- Links a rolling pallet to the pin that drives it. The pin's track ends before the pallet's resting place does, so the link reaches ahead of the pallet.
- Datum: the pin's axis for y and height, the pallet's outer side for x (inward).
- Pin: 36 diameter, level and square to the travel. It reaches in to x = 40.
- Mounting block on the pallet: a flat underside 10 above the pin's axis, at x 40 to 90 and y 340 to 380.
- Two pallets take turns on the pin, and both move vertically: one is lifted off it and lowered onto it, the other is lowered off it and raised onto it from below. There is 5 of play in all along the travel.
- Pull or push: up to 6.5 kN.
- Free room: x 0 to 120, and down to 25 below the pin's axis.
- 80 a year.

A flat plate with an open notch lets the pin pass vertically and still takes force both ways. The notch is 36 + 5 = 41 wide. It is 50 deep from the outer edge, so the pin's end stays 10 clear of its floor.

The plate is 20 thick and lies centred on the pin's axis, with its top against the mounting block. It is 100 wide and 460 long, which leaves 50 mm of metal beside the notch and about 30 beyond it.

That last tongue is the weak section when the pin pulls. The force acts about 30 mm from its root: 6500 × 30 / (20 × 29.5² / 6) gives 67 MPa, well inside S235. The notch's inner corners have a 10 mm radius to keep cracks from starting.

Everything lies in one outline, so it is laser-cut and needs only its weld to the block.

CAD program (build123d, mm):

```python
"""Tow plate.

The origin lies at the pin's height, 50 in from the pallet's outer side and 330 from the pin's axis toward the pallet; x points inward, z up.
"""

from build123d import *

CUT = Mode.SUBTRACT
TOW_REACH = 330
TOW_PLATE = (100, 20)
TOW_PLAY = 5
DRAG_D = 36


def about(size, middle=0):
    return middle - size / 2, middle + size / 2


def slab(plane, a, b, c, r=0, mode=Mode.ADD):
    """A rectangle on the plane, from a[0] to a[1] and b[0] to b[1], extruded from c[0] to c[1]."""
    with BuildSketch(plane.offset(c[0])) as sketch:
        with Locations((sum(a) / 2, sum(b) / 2)):
            RectangleRounded(abs(a[1] - a[0]), abs(b[1] - b[0]), r) if r else Rectangle(abs(a[1] - a[0]), abs(b[1] - b[0]))
    extrude(sketch.sketch, amount=c[1] - c[0], dir=plane.z_dir, mode=mode)


def block(x, y, z, r=0, mode=Mode.ADD):
    slab(Plane.XY, x, y, z, r, mode)


with BuildPart() as part:
    block(about(TOW_PLATE[0]), (-TOW_REACH - 50, 80), about(TOW_PLATE[1]), 10)
    block((-TOW_PLATE[0], 0), about(DRAG_D + TOW_PLAY, -TOW_REACH), about(TOW_PLATE[1]), 10, CUT)

result = part.part
```
